- Turns a position sensor's shaft with a servo's output gear, through ±90°, without lost motion. Only the sensor's friction loads it.
- Datum: the gear's axis, at the floor of a round pocket that opens downward. Pocket: Ø5 mm.
- The floor has a hole Ø1.3 mm, 1.5 mm deep, 1.55 mm off the axis, which marks the gear's mid position.
- Sensor shaft: Ø3 mm with two flats 1.4 mm apart, square to the line from axis to hole. The flats run from 3.0 to 0.4 mm below the floor.
- A fixed post ends 3.5 mm below the floor; stay clear of it.
- The shaft enters blind from below and may sit slightly off the axis.
- Some gear grease, -20 to +60 °C; 150,000 a year.

Any play here becomes position error, yet a rigid fit would force the sensor's shaft sideways. Nylon, PA6, is elastic enough to grip and still give a little, and moulding forms the slot and its ribs in one shot.

The body is 5.1 mm across, pressed 0.1 mm tight into the pocket, and 2.8 mm high, which leaves 0.7 mm to the post. A 1.35 mm peg enters the hole in the floor, so the part fits one way only and the sensor starts at mid position.

The slot is 1.6 mm wide, loose on the 1.4 mm blade. Four small round ribs narrow it to 1.3 mm and take up the play. The blade can still slide along the slot, which has 0.2 mm to spare at each end, so a small offset that way does no harm. A quarter turn of the gear lays the same offset across the slot, though, where only the ribs can give, by a few hundredths of a millimetre, and they push the sensor's shaft sideways. The blade squeezes each rib by only 0.05 mm, and a moulded seat alone can lie 0.06 mm out, so it is not yet shown that the part copes with a shaft off the axis. How hard the shaft is pushed is still to be measured, over the whole travel and at the largest offset the servo allows; if the shaft binds, the walls behind the ribs must be slit from below so that they spring. A tapered mouth guides the blade in during blind assembly.

The part in OpenSCAD (millimetres):

```openscad
/*
Coupling. Four ribs grip the blade without play, and let it slide along its axis and along the slot. The peg fits the gear one way only.

The lower end is on z = 0, so the floor of the gear's pocket is at z = 2.8; the peg points up, into the floor's hole.
*/

$fn = 96;

SLIP = 0.1;
LEAD_IN = 0.3;
NYLON_PRESS = 0.1;
COUPLING_D = 5;
COUPLING_H = 2.8;
PEG_R = 1.55;
PEG_HOLE_D = 1.3;
PEG_H = 1.2;
GRIP_RIB_R = 0.3;
GRIP_RIB_PITCH = 1.6;
SLOT_MOUTH = [2.3, 3.7];
SLOT_MOUTH_H = 0.8;
POT_SHAFT_D = 3;
POT_BLADE_T = 1.4;

body_d = COUPLING_D + NYLON_PRESS;
peg_d = PEG_HOLE_D + NYLON_PRESS / 2;
eps = 0.01;

// The potentiometer's shaft between its two flats.
module blade_outline(play) {
    intersection() {
        circle(POT_SHAFT_D / 2 + play);
        square([POT_BLADE_T + play, 2 * POT_SHAFT_D], center = true);
    }
}

// The slot for the blade, with the four ribs left standing.
module slot_outline() {
    rib_x = (POT_BLADE_T - NYLON_PRESS) / 2 + GRIP_RIB_R;
    difference() {
        blade_outline(2 * SLIP);
        for (x = [-1, 1], y = [-1, 1])
            translate([x * rib_x, y * GRIP_RIB_PITCH / 2])
                circle(GRIP_RIB_R);
    }
}

// A cylinder with a chamfered upper rim.
module lead_in_cylinder(d, h) {
    rotate_extrude()
        polygon([[0, 0], [d / 2, 0], [d / 2, h - LEAD_IN], [d / 2 - LEAD_IN, h], [0, h]]);
}

// Mouth of the slot, with 45 degree walls
module slot_mouth() {
    low = [for (s = SLOT_MOUTH) s + 2 * eps];
    high = [for (s = SLOT_MOUTH) s - 2 * SLOT_MOUTH_H];
    translate([0, 0, -eps])
        linear_extrude(height = SLOT_MOUTH_H + eps, scale = [high[0] / low[0], high[1] / low[1]])
            square(low, center = true);
}

module coupling() {
    difference() {
        union() {
            lead_in_cylinder(body_d, COUPLING_H);
            translate([PEG_R, 0, COUPLING_H - eps])
                lead_in_cylinder(peg_d, PEG_H + eps);
        }
        translate([0, 0, -eps])
            linear_extrude(height = COUPLING_H + 2 * eps)
                slot_outline();
        slot_mouth();
    }
}

coupling();
```
